- Inner upright plate of a coil winder's headstock. Two ribs and two outer side walls carry a deck with the slides of the wire head.
- Datum: Y rearward from the back of the front walls, Z up from the table.
- Table: M10 screws from below at Y 30 and 398.
- Front walls: M8 screws from the front at Z 134 and 223.
- Deck: underside at Z 300, reaching back to Y 428; M8 screws from above at Y 118 and 408.
- Spindle belts and their rollers cross the rib's plane above Z 234, back to Y 78.
- Load: the slides push fore and aft with up to 2,100 N, 423 mm above the table. All four plates share it.
- The whole machine may weigh 650 kg at most.
- 300 a year, the same rib left and right.

Stiffness and square edges matter more than strength here, because the deck and the front walls take their position from this plate. It is cut from 20 mm S235; then its edges are milled square in one set-up. Four 6.6 mm holes clamp it for that.

- **Load.** The thrust tips the headstock with 2,100 x 423 / 368 = 2,410 N at the foot screws, or 600 N for each plate. M10 takes that easily.
- **Thickness.** 20 mm leaves 5 mm of steel on each side of an M10 thread in the edge.
- **Step.** The front 88 mm is only 231 mm high, 3 mm under the lowest roller position and 10 mm behind the last roller. The inner corner has a 12 mm radius.
- **Window.** 300 x 140 mm with 30 mm corners. It saves 41,200 mm² x 20 mm of steel, 6.5 kg a rib, and leaves at least 41 mm of plate all round.

All threads lie in the edges' middle, so one rib fits both sides. It is painted black, with the edges that meet the table, the front walls and the deck masked, as paint would upset their squareness.

The part in FreeCAD (millimetres):

```python
"""Headstock rib.

It is drawn in the machine's coordinates, where the brief's datum lies at Y 422, Z 670.
The finished rib has its origin in the middle of its underside, 214 mm behind that datum.
"""

import FreeCAD as App
import Part
from FreeCAD import Vector

RIGHT = Vector(1, 0, 0)
FRONT = Vector(0, -1, 0)
UP = Vector(0, 0, 1)
DOWN = Vector(0, 0, -1)

PITCH = {8: 1.25, 10: 1.5}
CLEARANCE = {6: 6.6}
TABLE_Z = (660, 670)
TABLE_TOP = TABLE_Z[1]
WALL_T = 20
FRONT_WALL_Y = (402, 422)
RIB_AT = 185
DECK_Y = (FRONT_WALL_Y[1], 850)
DECK_Z = (970, 990)
WALL_WINDOW_Y, WALL_WINDOW_Z, BELT_ROOM = (490, 790), (720, 860), (510, 901)
WALL_CLAMP_HOLES = [(y, z) for y in (460, 820) for z in (730, 860)]  # hold the walls on the mill


def screw_hole(d, length, grip, way, at):
    """Thread two pitches past the tip, and the tap drill two pitches further.

    at: where the thread begins; way: toward the head; grip: what is clamped.
    """
    tapped = length - grip + 2 * PITCH[d]
    thread = Part.makeCylinder(d / 2, tapped, at, -way)
    drill = Part.makeCylinder(round(d - PITCH[d], 1) / 2, tapped + 2 * PITCH[d], at, -way)
    return thread.fuse(drill)


x = RIB_AT - WALL_T / 2
(front, rear), top = DECK_Y, DECK_Z[0]

corners = [(front, TABLE_TOP), (rear, TABLE_TOP), (rear, top), (BELT_ROOM[0], top), BELT_ROOM, (front, BELT_ROOM[1])]
outline = Part.makePolygon([Vector(x, y, z) for y, z in corners + corners[:1]])
rib = Part.Face(outline).extrude(RIGHT * WALL_T)
belt_corner = Vector(RIB_AT, *BELT_ROOM)
rib = rib.makeFillet(12, [e for e in rib.Edges if e.CenterOfMass.distanceToPoint(belt_corner) < 0.01])

window = Part.makeBox(
    WALL_T,
    WALL_WINDOW_Y[1] - WALL_WINDOW_Y[0],
    WALL_WINDOW_Z[1] - WALL_WINDOW_Z[0],
    Vector(x, WALL_WINDOW_Y[0], WALL_WINDOW_Z[0]),
)
window = window.makeFillet(30, [e for e in window.Edges if abs(e.Length - WALL_T) < 0.01])

cuts = [window]
for y, z in WALL_CLAMP_HOLES:
    cuts.append(Part.makeCylinder(CLEARANCE[6] / 2, WALL_T, Vector(x, y, z), RIGHT))
for y in (452, 820):  # wall foot screws
    cuts.append(screw_hole(10, 25, TABLE_Z[1] - TABLE_Z[0], DOWN, Vector(RIB_AT, y, TABLE_TOP)))
for z in (804, 893):  # lower and upper wall screws
    cuts.append(screw_hole(8, 25, 12, FRONT, Vector(RIB_AT, FRONT_WALL_Y[1], z)))
for y in (540, 830):  # deck screws
    cuts.append(screw_hole(8, 25, 11, UP, Vector(RIB_AT, y, DECK_Z[0])))
for cut in cuts:
    rib = rib.cut(cut)

# A piece drawn from the machine's sizes gets its origin in the middle of its underside
datum = Vector(RIB_AT, (front + rear) / 2, TABLE_TOP)
result = rib.translated(-datum)
Part.show(result)
```
